A lathe's spindle pushes finished parts, up to 32 mm in diameter, 130 long and 0.82 kg, to the right into a chute, where they roll forward down a ramp onto a belt; wanted are the chute's front and left walls. Measured from the left end, the lower edge and the front face of the chute's rear plate, the part arrives on an axis 28 in front of the plate and 145 up, the ramp reaches from 2 to 245 along and its top face falls from about 52 up at the plate to 8 up at 60 in front, the belt's frame begins 70 in front, and the roof lies 167 up as far as 146 along, then slopes to 135 up at 259. Two M5 screws in the rear plate, 141 and 157 along and 76 up, are tightened from the front through this piece; oil drips everywhere, and 300 a year are needed.

Both walls come from one 2 mm DC01 blank with one bend, laser cut and painted white. The front wall is 259 long and stands 62 in front of the rear plate, 8 short of the belt's frame.

The left wall has the mouth, 47 wide and open up to the roof. A 32 mm part passes with 6 mm behind it and 9 in front. Below the part there are 34 mm, because its leading end dips as it leaves the collet.

The front wall is cut away at the bottom so that parts can roll out. At the left this opening ends 55 up, which leaves about 38 mm square to the ramp for a part of 32. Further right its edge climbs to 123 up. There a key reaches the rear plate's two screws, so the chute can be fitted as one welded unit.

A strip 12 wide remains at the right end and runs down to the lower edge. The top edge follows the roof.

The part in FreeCAD (millimetres):

```python
"""Parts chute.

x runs to the right, y to the rear and z up. The brief's datum (left end, front face and lower edge of the rear plate) is at (1125, 168, 905).
"""

import FreeCAD as App
import Part
from FreeCAD import Vector

SHEET = 2
POST_Y0 = 170
CHUTE_X0, CHUTE_X1, CHUTE_Y, CHUTE_Z0, CHUTE_Z1 = 1125, 1384, 106, 905, 1072


def rounded(solid, middle, r):
    """The solid with a fillet on the edge that has its middle at the given point."""
    edges = [e for e in solid.Edges if e.CenterOfMass.distanceToPoint(middle) < 1e-4]
    return solid.makeFillet(r, edges)


def prism(y0, y1, corners):
    """A prism along y through corners (x, z)."""
    points = [Vector(x, y0, z) for x, z in corners]
    return Part.Face(Part.makePolygon(points + points[:1])).extrude(Vector(0, y1 - y0, 0))


# Takes the ejected part through its mouth
length, width, height = CHUTE_X1 - CHUTE_X0, POST_Y0 - SHEET - CHUTE_Y, CHUTE_Z1 - CHUTE_Z0
middle_z = (CHUTE_Z0 + CHUTE_Z1) / 2

# Bent sheet, inside radius SHEET
outside = Part.makeBox(length, width, height, Vector(CHUTE_X0, CHUTE_Y, CHUTE_Z0))
outside = rounded(outside, Vector(CHUTE_X0, CHUTE_Y, middle_z), 2 * SHEET)
inside = Part.makeBox(length, width, height, Vector(CHUTE_X0 + SHEET, CHUTE_Y + SHEET, CHUTE_Z0))
inside = rounded(inside, Vector(CHUTE_X0 + SHEET, CHUTE_Y + SHEET, middle_z), SHEET)
piece = outside.cut(inside)

piece = piece.cut(prism(CHUTE_Y, CHUTE_Y + SHEET, [(1270, CHUTE_Z1), (CHUTE_X1, 1040), (CHUTE_X1, CHUTE_Z1)]))
piece = piece.cut(prism(CHUTE_Y, CHUTE_Y + 2 * SHEET + 1, [(CHUTE_X0, CHUTE_Z0), (1372, CHUTE_Z0), (1372, 1028), (1184, 960), (CHUTE_X0, 960)]))

# Notch in the short leg, open at the top
notch_y0, notch_y1 = CHUTE_Y + 9, POST_Y0 - 8
notch = Part.makeBox(SHEET, notch_y1 - notch_y0, CHUTE_Z1 - 1000, Vector(CHUTE_X0, notch_y0, 1000))
notch = rounded(notch, Vector(CHUTE_X0 + SHEET / 2, notch_y0, 1000), 20)
notch = rounded(notch, Vector(CHUTE_X0 + SHEET / 2, notch_y1, 1000), 6)
piece = piece.cut(notch)

result = piece.removeSplitter()
Part.show(result)
```
